Turning a regulator's knob screws a stem down onto a coil spring. This part sits between the two and spreads the load.

All heights are from the stem's flat end, which is 11 across with 0.3 chamfers:
- The spring below is 15 outside, of 2 mm wire, and pushes with up to 150 N. Its upper end should lie 2 to 3 below the stem's end.
- The stem's 11 mm end is 2 high. With the knob fully out, the ceiling of the spring case is at 2.
- With the knob fully in, the next piece below is at −13.4.
- The case is bored 18, and the part travels 6 along it.
- The stem turns against the part; neither may wander off centre.
- Dry, vented air at room temperature.
- 1,000 are needed a year.

This is a small turned piece that carries 150 N and lets a stem turn on it. Brass C360 cuts quickly and is strong enough: the stem's end presses on about 85 mm², under 2 MPa.

The pad is 16 across. It covers the 15 mm spring and stays 1 mm clear of the case all round. A recess 11.2 across and 1 deep takes the stem's end and keeps the two in line. Its rim stays 1 mm below the ceiling with the knob fully out.

Under the recess 2.5 mm is left, which puts the spring's end where it is wanted. A spigot 10.5 across and 3 long enters the spring's 11 mm inside and centres it. Its tip is 5.5 below the stem's end, far from the next piece.

The model, in OpenSCAD:

```openscad
// Spring button. Heights are from the underside of the regulator's flange, with the knob two turns in from fully out.
// The stop is the stem's 11 mm end; its flat face, the brief's zero, lies at STOP_Z = 64.

$fn = 96;

FINE = 1;
EDGE = 0.3;
GUIDE_D = 10.5;
GUIDE_H = 3;
CASE_TOP = 68;
TURNS_OUT = 2;
STOP_D = 11;
STOP_H = 2;
PAD_D = 16;
PAD_T = 2.5;
STOP_Z = CASE_TOP - TURNS_OUT * FINE - STOP_H;
PAD_Z = STOP_Z - PAD_T;

RIM_H = 1;
RIM_D = STOP_D + 0.2;
RIM_TOP = STOP_Z + RIM_H;

rotate_extrude()
    polygon([
        // guide
        [0, PAD_Z - GUIDE_H],
        [GUIDE_D / 2 - EDGE, PAD_Z - GUIDE_H],
        [GUIDE_D / 2, PAD_Z - GUIDE_H + EDGE],
        [GUIDE_D / 2, PAD_Z],
        // pad
        [PAD_D / 2 - EDGE, PAD_Z],
        [PAD_D / 2, PAD_Z + EDGE],
        [PAD_D / 2, RIM_TOP - EDGE],
        [PAD_D / 2 - EDGE, RIM_TOP],
        // recess for the stop
        [RIM_D / 2, RIM_TOP],
        [RIM_D / 2, STOP_Z],
        [0, STOP_Z]
    ]);
```
